This plate joins a glue head's air lift to the clamp that holds it, and lets the head lean sideways. Origin: the pivot bolt's axis; x right, z up, seen from the front.

Behind: a clamp 40 wide with an M8 bolt at the origin, which screws into the plate. A 6 mm pin at z -32 stands 6 mm out of the clamp and must stop the lean at 30 degrees each way.

In front: a 12 mm linear rail, 125 long, at x -15, with five M3 screws 25 apart from z -19.5 to -119.5. Beside it, an air cylinder 30 wide, centred on x 15, from z 25 to -67, with M3 screws at (3.7, -47) and (26.3, 3).

The nozzle, 65 mm in front of the plate, may land with 71 N. Light matters, as it hangs on an arm. 200 a year.

Rail and cylinder have to run parallel, so I put them on one flat face and drill all their holes in one set-up. 6061, milled to 60 x 10 mm and 194 mm long, is light and needs no tooling. The width takes rail and cylinder side by side.

Ten millimetres gives the M8 bolt a full thread without a nut, which would foul the cylinder. The M3 holes are tapped right through as well.

From the back I mill an arc slot for the stop pin, on a 32 mm radius, 6.4 wide and 6.5 deep. The pin stands out 6 mm, so it never bottoms, and the front face stays whole under the cylinder.

That slot is the weakest place. About the middle of the plate's thickness, the landing load makes 71 x 70 = 5.0 N m. Counting only the 22 mm of width still at full thickness, the stress is 5,000 / 367 = 14 MPa.

CAD program (build123d, mm):

```python
"""Back plate. The origin here lies 22 mm below the pivot bolt's axis and 20 mm behind the plate's back face; y points to the rear."""

from typing import NamedTuple
from build123d import *

BACK = (0, 1, 0)
FRONT = (0, -1, 0)
UP = (0, 0, 1)
DOWN = (0, 0, -1)
ORIGIN = (0, 0, 0)
CORNERS = [(-1, -1), (1, -1), (1, 1), (-1, 1)]
COARSE = {3: 0.5, 4: 0.7, 5: 0.8, 6: 1, 8: 1.25, 10: 1.5}
CLEARANCE = {3: 3.4, 4: 4.5, 5: 5.5, 6: 6.6, 8: 9}
COUNTERBORE = {3: 6, 4: 8, 5: 10, 6: 11}
DRILL_POINT = 0.3  # of the diameter, at 118 degrees


class Drilling(NamedTuple):
    """A hole from its mouth inward."""

    at: tuple
    way: tuple
    d: float
    depth: float
    through: bool = False
    flat: bool = False
    fit: bool = False
    lead: float = 0
    tap: float = 0
    pitch: float = 0
    tap_depth: float = 0
    sink_d: float = 0
    sink: float = 0


def clear(size, at, way, depth, sink=0):
    return Drilling(at, way, CLEARANCE[size], depth, through=True, sink_d=COUNTERBORE[size] if sink else 0, sink=sink)


def tapped(size, at, way, depth, through=False, pitch=0):
    pitch = pitch or COARSE[size]
    drilled = depth if through else round(depth + 2.5 * pitch, 1)
    return Drilling(at, way, round(size - pitch + 0.001, 1), drilled, through, tap=size, pitch=pitch, tap_depth=depth)


LEAN_END = 30
LEAN_SLOT_W = 6.4
HEAD_CLAMP = ((-20, 20), (-20, 29), (-16, 34))
PIVOT_Z, LEAN_STOP_R, LEAN_SLOT_DEPTH = 22, 32, 6.5
PLATE_FACE = -30
BACK_PLATE = ((-30, 30), (PLATE_FACE, HEAD_CLAMP[1][0]), (-110, 84))
RAIL_X = -15
RAIL_L = 125
RAIL_H = 8
RAIL_PITCH = 25
RAIL_Z = BACK_PLATE[2][0] + RAIL_L / 2
RAIL_FIXING = [clear(3, (0, -RAIL_H, k * RAIL_PITCH), BACK, RAIL_H, 4.5) for k in range(-2, 3)]
LIFT_X = 15
LIFT_FIXING = [clear(3, (11.3 * i, -10, 25 * j), BACK, 20, 3.2) for i, j in CORNERS]
BACK_PLATE_HOLES = [tapped(8, (0, PLATE_FACE, PIVOT_Z), BACK, 10, True),
                    *[tapped(3, (RAIL_X, PLATE_FACE, RAIL_Z + h.at[2]), BACK, 10, True) for h in RAIL_FIXING],
                    *[tapped(3, (LIFT_X + h.at[0], PLATE_FACE, h.at[2]), BACK, 10, True) for h in LIFT_FIXING[::2]]]


def block(xs, ys, zs, mode=Mode.ADD):
    with Locations((min(xs), min(ys), min(zs))):
        Box(abs(xs[1] - xs[0]), abs(ys[1] - ys[0]), abs(zs[1] - zs[0]), align=Align.MIN, mode=mode)


def turned(profile, at=ORIGIN, way=UP, mode=Mode.ADD):
    """Revolves a profile of (diameter, length along the axis), closed over the axis."""
    axis = Plane(at, z_dir=way)
    points = [(0, profile[0][1]), *[(d / 2, z) for d, z in profile if d], (0, profile[-1][1])]
    with BuildSketch(Plane(at, axis.x_dir, -axis.y_dir)) as section:
        Polygon(*dict.fromkeys(points), align=None)
    revolve(section.sketch, Axis(at, way), mode=mode)


def drill(holes):
    for h in holes:
        mouth = h.tap or h.d
        profile = [(h.sink_d, 0), (h.sink_d, h.sink)] if h.sink else []
        profile += [(mouth + 2 * h.lead, h.sink), (mouth, h.sink + h.lead)]
        if h.through:
            profile += [(mouth, h.depth - h.lead), (mouth + 2 * h.lead, h.depth)]
        else:
            profile += [(mouth, h.tap_depth), (h.d, h.tap_depth)] if h.tap else []
            profile += [(h.d, h.depth), (0, h.depth + (0 if h.flat else DRILL_POINT * h.d))]
        turned(profile, h.at, h.way, Mode.SUBTRACT)


with BuildPart() as plate:
    block(*BACK_PLATE)
    drill(BACK_PLATE_HOLES)
    with BuildSketch(Plane((0, BACK_PLATE[1][1], PIVOT_Z), DOWN, FRONT)):
        with BuildLine(mode=Mode.PRIVATE):
            arc = CenterArc((0, 0), LEAN_STOP_R, -LEAN_END, 2 * LEAN_END)
        SlotArc(arc, LEAN_SLOT_W)
    extrude(amount=LEAN_SLOT_DEPTH, dir=FRONT, mode=Mode.SUBTRACT)

result = plate.part
```
